- Body of a servo motor: holds the stator, joins both end castings and carries off about 260 W.
- Datum: front joint face and shaft axis. The rear joint face is at 170 mm.
- Stator core: 133.26 mm diameter (+0.06/-0.05), 101.5 mm long, front end at 34 mm. It enters from the rear and must not slip at 48.6 N m with the housing at 135 °C.
- Winding ends: 129.6 mm diameter at the front, 130.2 mm at the rear.
- Spigots: 130.94 mm at the front, 133.94 mm at the rear, each 7 mm long with an O-ring.
- Eight M5 screws at each end, at (±64.5, ±42.8) and (±42.8, ±64.5) mm, reaching in up to 12.8 mm.
- Four mounting bolts at (±58.3, ±58.3) mm; their 20 mm spot faces need a clear run along the body.
- Width limit 160 mm; storage down to -30 °C.
- 3,000 a year.

The section can stay constant over the whole length, so a 6061-T6 extrusion is sawn to 170 mm and only its bores, ends and threads are cut. Aluminium carries the heat, but outgrows the steel core by 0.0015 mm/K. The 133 mm seat gives 0.26 mm of interference, 0.19 mm at the loose limit; 115 K of warming takes about 0.17 mm, so some grip remains at 135 °C.

At -30 °C the tightest fit's wall stress averages 218 MPa (0.415 / 133 × 70,000), which needs the T6 temper. The 5 mm flats carry more than this average, to be tested.

The bores are 131, 133 and 134 mm from front to rear. The stator therefore passes the rear bore freely and stops on a 1 mm shoulder at 34 mm. Corner channels of R10.3 are concentric with the mounting bolts. Ribs beside them hold the M5 threads, 14.5 mm deep. The outline is 143 mm across.

The model, in CadQuery:

```python
"""Housing."""

import math
import cadquery as cq

TAP_DRILL = {3: 2.5, 4: 3.3, 5: 4.2, 10: 8.5}
TIE_SCREW = (64.5, 42.8)  # eight M5 screws at each end, in the housing's ribs
TIE_THREAD, TIE_DRILL = 14.5, 17.5
FLANGE_THICK = 14
HOUSING_HALF, HOUSING_LENGTH = 71.5, 170
RIB_OUTER, RIB_INNER, RIB_RADIUS = 48, 36.3, 2
CHANNEL_RADIUS = 10.3
SIDE_FLAT, GROOVE_ROOT = 16.4, (64.9, 29.6)
FRONT_BORE = 131
STATOR_SEAT = 133
REAR_BORE = 134
STACK, STACK_AT = 101.5, 48
STACK_END = STACK_AT + STACK


def tan(angle):
    return math.tan(math.radians(angle))


def eightfold(x, y):
    return [(sx * a, sy * b) for a, b in ((x, y), (y, x)) for sx in (1, -1) for sy in (1, -1)]


def round_body(corners):
    """A round body whose half section runs through corners (radius, z)."""
    return cq.Workplane("XZ").polyline(corners).close().revolve(360, (0, 0, 0), (0, 1, 0))


def blind_hole(size, thread, drill):
    """A tapped hole from z = 0 down: the thread at its major diameter, then the tap drill and its point."""
    core = TAP_DRILL[size] / 2
    return round_body([(0, 0), (size / 2, 0), (size / 2, -thread), (core, -thread), (core, -drill), (0, -drill - core * tan(20))])


def housing_profile(length):
    """The extruded profile: flat top and bottom, a channel at each corner for the mounting bolts, two grooves in each side."""
    half = HOUSING_HALF
    groove = [(half, SIDE_FLAT, RIB_RADIUS), (*GROOVE_ROOT, RIB_RADIUS), (half, RIB_INNER, 1)]
    quarter = [*groove, (half, RIB_OUTER, RIB_RADIUS), (RIB_OUTER, RIB_OUTER, CHANNEL_RADIUS), (RIB_OUTER, half, RIB_RADIUS)]
    points = [(x * sx, y * sy) for sx, sy in ((1, 1), (-1, 1), (-1, -1), (1, -1)) for x, y, _ in quarter[::sx * sy]]
    body = cq.Workplane("XY").polyline(points).close().extrude(length)
    for radius in (RIB_RADIUS, 1, CHANNEL_RADIUS):
        corners = [(x, y) for x, y, r in quarter if r == radius]
        body = (
            body.edges("|Z")
            .filter(lambda e: (round(abs(e.Center().x), 3), round(abs(e.Center().y), 3)) in corners)
            .fillet(radius)
        )
    return body


front, seat, rear, end = FRONT_BORE / 2, STATOR_SEAT / 2, REAR_BORE / 2, HOUSING_LENGTH
shoulder, mouth = STACK_AT - FLANGE_THICK, STACK_END - FLANGE_THICK + 1
bore = round_body([(0, 0), (front + 0.6, 0), (front, 1.2), (front, shoulder), (seat, shoulder), (seat, mouth), (rear, mouth + 2),
                   (rear, end - 1.2), (rear + 0.6, end), (0, end)])
housing = housing_profile(end).cut(bore)

rear_hole = blind_hole(5, TIE_THREAD, TIE_DRILL)
front_hole = rear_hole.mirror("XY")
for x, y in eightfold(*TIE_SCREW):
    housing = housing.cut(rear_hole.translate((x, y, end))).cut(front_hole.translate((x, y, 0)))

result = housing
```
